Three polyurethane springs, each 98 mm outside, 79 mm inside and 21 mm high, sit on the Ø80 neck of a piston and cushion the end of its stroke; this part lies between each two of them and keeps them apart. The piston runs in a tube of 110 mm bore, where an inductive switch sits 0.3 mm behind the wall and senses steel up to 3 mm away, yet must not see this part pass. In the hardest stop the stack shortens by up to 24 mm under 53 kN, and 360 are needed a year.

The disc is a flat ring of 1 mm spring steel C75S, hardened and tempered to a yield point of at least 1000 MPa. It is squeezed between two soft faces, and in the hardest stop the swelling springs also drag it outward. At a friction of 0.2 they pull with 2 x 0.2 x 53 = 21 kN all round, which puts 21 / 2π = 3.4 kN on the ring's section of 11.25 mm², or 300 MPa. Mild steel yields at 235 MPa, so a disc of it could stretch for good, toward the switch; the spring steel holds up to a friction of 0.6. The disc is laser-cut from strip that is already hardened and tempered, so that it stays flat, then tumbled so that no edge cuts the springs, and blackened.

The 80.5 mm bore slides over the neck and centres the ring.

The outside is a compromise. It should support the whole 98 mm spring but stay out of the switch's sight. At Ø103 it stands 2.5 mm proud of the resting spring and 3.8 mm from the switch's face. Even pushed 0.25 mm off centre it stays beyond the 3 mm reach.

In a full stop each spring shrinks from 21 to 13 mm and swells to about Ø109, so its rim bulges past the disc but stays within the tube.

CAD program (CadQuery, mm):

```python
"""Upper buffer disc."""

import cadquery as cq

DISC_T = 1
CARRIER_NECK_D = 80
UPPER_DISC = (CARRIER_NECK_D + 0.5, 103, DISC_T)  # hardened spring steel C75S: the swelling springs would stretch mild steel


def make_sleeve(bore, d, length):
    return cq.Workplane("XY").circle(d / 2).circle(bore / 2).extrude(length)


result = make_sleeve(*UPPER_DISC)
```
